An air cylinder pulls a thin steel bar down on the edge of a circuit board, and this part lies on top of the bar and passes the pull to it. The bar is 2 mm thick, and its root, 54 mm long, reaches from 8.5 mm behind the screws' line to 5 mm ahead of it, where the bar widens, and rests on the cylinder's 49 × 15 mm end plate, which has two M4 threads 19.5 mm either side of the middle. The bar touches the board 16.75 mm in front of the line of these screws; the pull is 75 N, some thousand times a day, indoors. Yearly need: 400.

The end plate lies under the bar, so the pull reaches the bar only through the screw heads. On their own, two small heads would hold it along one line, and the 2 mm sheet would bend up in front of them.

A flat cap spreads that force over the whole root. It is 54 × 17 mm, so it presses 8.5 mm ahead of the screws and halves the free lever to 8.25 mm. At 5 mm thick it is about 5.7 times as stiff as the steel bar, even in aluminium: (5 / 2)³ × 70 / 193. Along the screw holes it sees 75 × 16.75 / (45 × 25 / 6) = 7 N/mm².

With no bends and no threads, it is laser-cut from 6061 plate with two 4.5 mm holes and 2 mm corners, then anodised.

The part in FreeCAD (millimetres):

```python
"""Bar cap."""

import FreeCAD as App
import Part
from FreeCAD import Vector

UP = Vector(0, 0, 1)
BOTH = (-1, 1)
BAR_T = 2
CLEARANCE = {3: 3.4, 4: 4.5, 5: 5.5, 6: 6.6}

SCREW_D = 4
GRIP = 7
SEATS = [Vector(s * 19.5, 0, 7) for s in BOTH]


def oblong(x0, x1, y0, y1, z0, z1, r):
    """A block with its upright edges rounded."""
    block = Part.makeBox(x1 - x0, y1 - y0, z1 - z0, Vector(x0, y0, z0))
    upright = [e for e in block.Edges if e.BoundBox.ZLength > (z1 - z0) / 2]
    return block.makeFillet(r, upright)


def clearance(shape):
    """Through holes for the screws."""
    holes = [Part.makeCylinder(CLEARANCE[SCREW_D] / 2, GRIP, p, -UP) for p in SEATS]
    return shape.cut(holes)


cap = oblong(-27, 27, -8.5, 8.5, BAR_T, GRIP, 2)
cap = clearance(cap)

result = cap
Part.show(result)
```
